An underwater camera housing tilts about a fixed stub, through which its cable enters. z runs along the tilt axis from the housing's middle, outward.

- Gear, fixed to the stub: 14 mm bore, teeth at z 88.5 to 96.5, hub from z 81.5 with one M4 set screw at 0 degrees.
- Bush and lip seal of the housing: both for 15 mm, between z 97 and 119.5.
- Thrust washer: 36 mm across, bears at z 121.5 with 530 N.
- Bracket: face at z 128.5, 6.35 mm thick, 22 mm pilot hole, four 4.5 mm holes on a 20 mm radius, the first at 65 degrees.
- Connector: M12 × 1, 9 mm stud, seals on the stub's end at z 135.5.
- Cable liner: 7.6 mm across, with a 10.6 mm head from z 122.
- Gear load 170 N; this stub's share of the housing's weight 22 N.
- 30 bar, sea water; 40 a year.

A lip seal running in sea water needs a smooth, rustproof journal, so the stub is 316, turned, with the 14.97 mm journal ground. No wheel can grind into a sharp corner at the flange, and the thrust washer's 15.2 mm bore leaves only 0.1 mm for a radius. So the journal ends in a relief groove against the flange, 1 mm wide and 0.2 mm deep; it lies under the washer, clear of the seal.

An 8 mm bore takes the liner, opens to 11 mm for its head, then to the M12 × 1 thread. That leaves a 3.5 mm wall at the journal and 3.3 mm at the groove. Even with no help from the bush, the bending at the flange is 170 × 29 + 22 × 18 = 5.3 N m; on the groove's 276 mm³ that is 19 MPa.

The 50 mm flange backs the whole thrust washer and has room for four M4 threads. It is 7 mm thick. A 21.95 mm pilot centres it in the bracket and stands 0.65 mm beyond, so the connector seals on the stub and not on the bracket.

The gear's end is reduced to 13.97 mm. The gear stops on the journal's shoulder, and its set screw bears on a milled flat.

The stub goes in through the lip seal, gear end first. The bare shoulder would meet the lip with a square step from 13.97 to 14.47 mm and only then a 0.25 mm chamfer, so it could cut the lip and flood the housing; a lip for 15 mm wants a taper from about 13 mm. A longer chamfer would take away the gear's stop. So the stub is fitted with a thin sleeve over its gear end, up to the shoulder: 14 mm inside, 14.95 mm outside, its nose tapered to 13 mm over the 3 mm ahead of the stub. The sleeve is drawn off inside the housing before the gear goes on.

CAD program (build123d, mm):

```python
"""Drive stub."""

import math
from build123d import *

CAMERA_HALF = 117
CAMERA_CAP_T = 3
THRUST_T = 1.5
STUB_FLANGE_T = 7
STUB_SCREW_R = 20
STUB_TURN = 65
STUB_PILOT_D = 22
STUB_Z = CAMERA_HALF + CAMERA_CAP_T + THRUST_T
BRACKET_Z = STUB_Z + STUB_FLANGE_T
CONNECTOR_Z = BRACKET_Z + 7
# The journal ends in a relief groove for the grinding wheel
STUB_FLANGE = [(14.97, STUB_Z - 1), (14.57, STUB_Z - 1), (14.57, STUB_Z), (50, STUB_Z, 0.5), (50, BRACKET_Z, 0.5), (STUB_PILOT_D - 0.05, BRACKET_Z), (STUB_PILOT_D - 0.05, CONNECTOR_Z, 0.5)]
GEAR_Z = 88.5
GEAR_FACE = 8
GEAR_BORE = 14
STUB_FLAT = 6.2
# The shoulder stops the gear; a fitting sleeve takes it through the lip seal
DRIVE_STUB_OUT = [(GEAR_BORE - 0.03, 81, 0.5), (GEAR_BORE - 0.03, GEAR_Z + GEAR_FACE), (14.97, GEAR_Z + GEAR_FACE, 0.25), *STUB_FLANGE]
DRIVE_STUB_IN = [(8, 81, 0.5), (8, 122), (11, 122), (11, 125), (12, 125), (12, CONNECTOR_Z)]


def polar(radius, angle):
    return radius * math.cos(math.radians(angle)), radius * math.sin(math.radians(angle))


def outline(corners, plane=Plane.XY):
    """A face from its corners (x, y) or (x, y, radius)."""
    with BuildSketch() as sketch:
        Polygon(*[c[:2] for c in corners], align=None)
        for x, y, *radius in corners:
            if radius:
                fillet(sketch.vertices().sort_by_distance((x, y, 0))[0], radius[0])
    face = sketch.face()
    return plane * (face if face.normal_at().Z > 0 else -face)


def contours(outside, inside=None):
    """The outer and inner contour of a turned piece as (radius, z), with their chamfers drawn out."""
    inside = inside or [(0, outside[0][1]), (0, outside[-1][1])]
    ring = [*outside, *inside[::-1]]
    spots = [Vector(p[0] / 2, p[1]) for p in ring]
    drawn = [[spot + (spots[(k + step) % len(ring)] - spot).normalized() * p[2] for step in (-1, 1)] if len(p) > 2 else [spot] for k, (p, spot) in enumerate(zip(ring, spots))]
    flat = lambda corners: [(v.X, v.Y) for corner in corners for v in corner]
    return flat(drawn[:len(outside)]), flat(drawn[len(outside):])[::-1]


def section(outside, inside=None):
    outer, inner = contours(outside, inside)
    return outline(outer + inner[::-1], Plane.XZ)


STUB_HOLES = [polar(STUB_SCREW_R, STUB_TURN + 90 * k) for k in range(4)]

with BuildPart() as stub:
    revolve(section(DRIVE_STUB_OUT, DRIVE_STUB_IN), Axis.Z)
    with Locations(*[(x, y, BRACKET_Z) for x, y in STUB_HOLES]):
        Hole(4 / 2)
    with Locations((STUB_FLAT, 0, GEAR_Z)):
        Box(5, 20, 10, align=(Align.MIN, Align.CENTER, Align.MAX), mode=Mode.SUBTRACT)

result = stub.part
```
